- Hollow motor shaft of a robot joint; it drives the reducer's wave generator. Two joints per robot use it: 300 a year.
- Positions in mm from the reducer's output face:
  - lip seal, 45 mm bore: 0 to 4
  - wave generator, 48 mm bore with a 0.8 mm flat: 10.8 to 25, the flat up to 23.5; must come off towards 0
  - lip seal, 50 mm bore: 48 to 53
  - ball bearings 50 × 65 × 7: 55 to 62 and 122 to 129
  - magnet rotor, 53.06 mm bore, glued: 72 to 112
  - brake hub, 48 mm bore with a flat: 130 to 160, the flat from 138
  - encoder ring, 47.06 mm bore, with set screw: 160 to 165
- A cable tube, 38 mm outside, stands inside and must not touch.
- Torque 7.4 N·m at 3,150 rpm; grease at the reducer end.

Everything threads onto this shaft, so its diameters must rise in the order of assembly. From the reducer end they are 45, 48.01, 49.9 and 50.01 mm, then a 53 mm land for the magnets with a 57 mm collar as their stop. The seal's track is ground 0.1 mm under the bearing seat, so the front bearing passes over it without scratching it.

That lip rubs at π × 0.0499 × 52.5 = 8.2 m/s, and the one at the reducer end at π × 0.045 × 52.5 = 7.4 m/s. The shaft is therefore 42CrMo4, turned, with both seal tracks hardened and ground seats.

The bore is 42 mm and clears the cable tube by 2 mm all round. The wall is thinnest at the reducer end, 1.5 mm, where no torque passes. Under the wave generator's flat it is 2.2 mm, and 7.4 N·m makes only about 1 MPa of shear there.

Milled flats drive the wave generator and the brake hub. They leave more wall than keyways would; the wave generator's flat sees about 45 MPa. The circlip lets the wave generator come off again.

The part in CadQuery (millimetres):

```python
"""Large rotor shaft."""

import math
import cadquery as cq

BOND = 0.06
JOURNAL_FIT = 0.01


class LARGE:
    gear_length = 52
    gear_size = 40
    hub_seal = (45, 52)
    bearing = (50, 65, 7)
    bore = 42
    stack = 40
    end_turn = 9
    shield_t = 8
    brake_length = 24

    class circlip:
        groove = 45.5
        width = 1.85
        margin = 4


PILOT = 4
ENCODER_T = 5
FLAT = 0.8
SHAFT_END = -0.5
TRACK_RELIEF = 0.1  # the shaft seal's track lies so far under the journal, within h11, and the front bearing passes over it

j = LARGE
j.cam_z = (5, 5 + j.gear_size // 2)
j.circlip_z = j.cam_z[0] + j.circlip.margin  # DIN 471
j.front_bearing_z = j.gear_length + 3
j.wall_z = j.front_bearing_z + j.bearing[2]
j.stack_z = j.wall_z + 1 + j.end_turn
j.sleeve_end = j.stack_z + j.stack + j.end_turn + 1 + PILOT
j.rear_bearing_z = j.sleeve_end - PILOT
j.brake_z = j.sleeve_end + j.shield_t
j.motor_ring_z = j.brake_z + j.brake_length + 2
j.seat = j.bearing[0] - 2  # of the wave generator and the brake hub
j.ring_seat = j.bearing[0] - 3


def chamfered(points):
    """A closed outline, with a chamfer at each corner that has a third number."""
    out = []
    for before, p, after in zip(points[-1:] + points[:-1], points, points[1:] + points[:1]):
        for q in (before, after) if len(p) == 3 else (p,):
            share = p[2] / math.dist(p[:2], q[:2]) if len(p) == 3 else 0
            out.append((p[0] + (q[0] - p[0]) * share, p[1] + (q[1] - p[1]) * share))
    return out


def ring_profile(inner, outer, z0, z1):
    return [(inner / 2, z0), (outer / 2, z0), (outer / 2, z1), (inner / 2, z1)]


def spin(profile):
    """Revolves a profile of (radius, z) about z."""
    return cq.Workplane("XZ").polyline(chamfered(profile)).close().revolve(360, (0, 0, 0), (0, 1, 0))


def journals(j):
    """From and to of the ground seats of the two bearings."""
    return [(j.front_bearing_z - 1, j.wall_z), (j.rear_bearing_z, j.rear_bearing_z + j.bearing[2] + 1)]


def ground_seats(j):
    """Diameter, from and to of the hub seal's track, the wave generator's seat, the shaft seal's track and the two journals; each is larger than the one before it, but the journals are alike."""
    return [(j.hub_seal[0], SHAFT_END, j.cam_z[0]), (j.seat + JOURNAL_FIT, *j.cam_z), (j.bearing[0] - TRACK_RELIEF, j.cam_z[1], journals(j)[0][0]),
            *((j.bearing[0] + JOURNAL_FIT, *seat) for seat in journals(j))]


def rotor_shaft_profile(j):
    track, cam, lip, journal, _ = (d / 2 for d, *_ in ground_seats(j))
    land, seat, front = j.bearing[0] / 2 + 1.5, (j.seat - BOND) / 2, journals(j)[0][0]
    step, brake, end = j.stack_z + j.stack, journals(j)[1][1], j.motor_ring_z + ENCODER_T
    return [(j.bore / 2, SHAFT_END, 0.2), (track, SHAFT_END, 0.4), (track, j.cam_z[0]), (cam, j.cam_z[0], 0.3), (cam, j.cam_z[1]),
            (lip, j.cam_z[1], 0.25), (lip, front), (journal, front),
            (journal, j.wall_z), (land, j.wall_z, 0.3), (land, step), (land + 2, step), (land + 2, step + 3), (land, step + 3),
            (land, j.rear_bearing_z), (journal, j.rear_bearing_z), (journal, brake, 0.4), (seat, brake),
            (seat, j.motor_ring_z), (j.ring_seat / 2, j.motor_ring_z), (j.ring_seat / 2, end, 0.3), (j.bore / 2, end, 0.3)]


def circlip_groove(j):
    """Diameter, from and to."""
    return j.circlip.groove, j.circlip_z, j.circlip_z + j.circlip.width


def shaft_flats(j):
    """From and to of the flats that drive the wave generator and the brake hub."""
    return [(j.cam_z[0], j.cam_z[1] - 1), (j.brake_z + 2, j.motor_ring_z + ENCODER_T)]


groove, *span = circlip_groove(j)
shaft = spin(rotor_shaft_profile(j)).cut(spin(ring_profile(groove, j.seat + 2, *span)))
for z0, z1 in shaft_flats(j):
    shaft = shaft.cut(
        cq.Workplane("XY", origin=(j.seat / 2 - FLAT + 2, 0, z0))
        .box(4, j.seat, z1 - z0, centered=(True, True, False))
    )

result = shaft
```
